- Right-hand post of an easel's frame. Canvases lean on its front up to 1,445 mm above the foot.
- Datum: top of the foot, which is 49 mm wide. The foot has a mortise 24.2 mm across, 48.2 mm fore and aft and 49 mm deep. A 6 × 60 mm wood screw comes up through it and reaches 51 mm into the post.
- Two rails meet the inner face, centred 177 and 1,217 mm up. They are 60 mm high and 20 mm thick, flush with the post's back, with central tenons 44 mm high, 8 mm thick and 24 mm long.
- The post's front must be level with a mast whose face is 48 mm in front of the rails' back.
- Load: 50 N fore or aft, 1,442 mm up.
- 300 a year of this hand.

The load gives 50 × 1.442 = 72 N m at the foot, all of it in the tenon. I therefore use the post's full 48 mm depth for the tenon, 24 mm thick and 48 mm long: 72,000 / (24 × 48² / 6) = 7.8 MPa, well within ash. Shoulders of 12.5 mm on each side seat on the foot.

The post is 49 mm wide like the foot, and 48 mm deep to reach the mast's plane. At 1,447 mm its inner edge backs the tallest canvas; the outer top corner is rounded down by 30 mm.

It is routed from planed ash, and the mortise corners are squared with a chisel. The rail mortises are centred 10 mm from the back face to bring the rails flush. A 2 mm lead-in helps the large tenon enter, and a 4.5 mm pilot runs up its centre. The long edges have 5 mm chamfers that stop short of the rails and the foot.

The part in CadQuery (millimetres):

```python
"""Right upright."""

import math
import cadquery as cq

RAIL_TENON = (44, 8, 24)
GLUE_GAP, END_GAP = 0.2, 1  # across a tenon; under its end or a screw's tip
CHAMFER = 5
CHAMFER_STOP, RUN_OUT_R = 18, 30  # a stopped chamfer sweeps out short of each joint
FOOT_SCREW = (6, 60)
PILOT_D = {3: 2, 3.5: 2.5, 4: 2.8, 5: 3.5, 6: 4.5}
SUNK = 0.8  # the screw's head is sunk in the foot's underside, clear of the floor
FRAME_H = 1505
SKID_H = 58
UPRIGHT_W, UPRIGHT_T = 49, 48  # the skid has the same width
FOOT_TENON, LEAD_IN = (UPRIGHT_T, 24, 48), 2  # it takes all the frame's bending
HORN_R, HORN_H, HORN_PLAIN = 55, 30, 65  # the upright's rounded top; its length without chamfers
RAIL_H, RAIL_Z = 60, (235, 1275)
RAIL_T = 20
UPRIGHT_L = FRAME_H - SKID_H
RAIL_Y = (RAIL_T - UPRIGHT_T) / 2  # flush at the back
RAIL_SEATS = [z - SKID_H for z in RAIL_Z]
RAIL_PLAIN = RAIL_H / 2 + CHAMFER_STOP
OUTER_RUNS = [(CHAMFER_STOP, UPRIGHT_L - HORN_PLAIN)]
INNER_RUNS = [
    (CHAMFER_STOP, RAIL_SEATS[0] - RAIL_PLAIN),
    (RAIL_SEATS[0] + RAIL_PLAIN, RAIL_SEATS[1] - RAIL_PLAIN),
    (RAIL_SEATS[1] + RAIL_PLAIN, UPRIGHT_L - HORN_PLAIN),
]


def pilot(screw, through):
    """Diameter and depth of the pilot hole for a screw that first passes through so much wood."""
    return PILOT_D[screw[0]], screw[1] + SUNK + END_GAP - through


def run_out(size):
    return math.sqrt(RUN_OUT_R**2 - (RUN_OUT_R - size) ** 2)


def mortise(places, tenon):
    """The room for a tenon, under the workplane at each place."""
    width, thickness, length = tenon
    return places.rect(width + GLUE_GAP, thickness + GLUE_GAP).extrude(-(length + END_GAP))


def stopped_chamfers(width, thickness, size, left, right):
    """The waste along both edges of the face at +Y, which lies along Z."""
    waste = cq.Workplane("ZX", origin=(0, thickness / 2 - 2 * size, 0))
    for side, runs in ((1, left), (-1, right)):
        for start, end in runs:
            waste = waste.moveTo((start + end) / 2, side * (width / 2 - size + RUN_OUT_R)).slot2D(
                end - start - 2 * run_out(size) + 2 * RUN_OUT_R, 2 * RUN_OUT_R
            )
    return waste.extrude(4 * size).faces("<Y").edges().chamfer(2 * size)


half = UPRIGHT_W / 2
tenon_w, tenon_t, tenon_l = FOOT_TENON
upright = (
    cq.Workplane("XZ")
    .moveTo(-half, UPRIGHT_L)
    .radiusArc((half, UPRIGHT_L - HORN_H), HORN_R)
    .lineTo(half, 0)
    .lineTo(-half, 0)
    .close()
    .extrude(UPRIGHT_T / 2, both=True)
)
upright = upright.union(cq.Workplane("XY").rect(tenon_t, tenon_w).extrude(-tenon_l))
upright = upright.faces("<Z").edges("|Y").chamfer(LEAD_IN)

waste = stopped_chamfers(UPRIGHT_W, UPRIGHT_T, CHAMFER, OUTER_RUNS, INNER_RUNS)
upright = upright.cut(waste).cut(waste.mirror("XZ"))

seats = cq.Workplane("ZY", origin=(-half, 0, 0)).pushPoints([(z, RAIL_Y) for z in RAIL_SEATS])
upright = upright.cut(mortise(seats, RAIL_TENON))

pilot_d, pilot_depth = pilot(FOOT_SCREW, SKID_H - tenon_l)
upright = upright.cut(
    cq.Workplane("XY", origin=(0, 0, -tenon_l)).circle(pilot_d / 2).extrude(pilot_depth)
)

result = upright
```
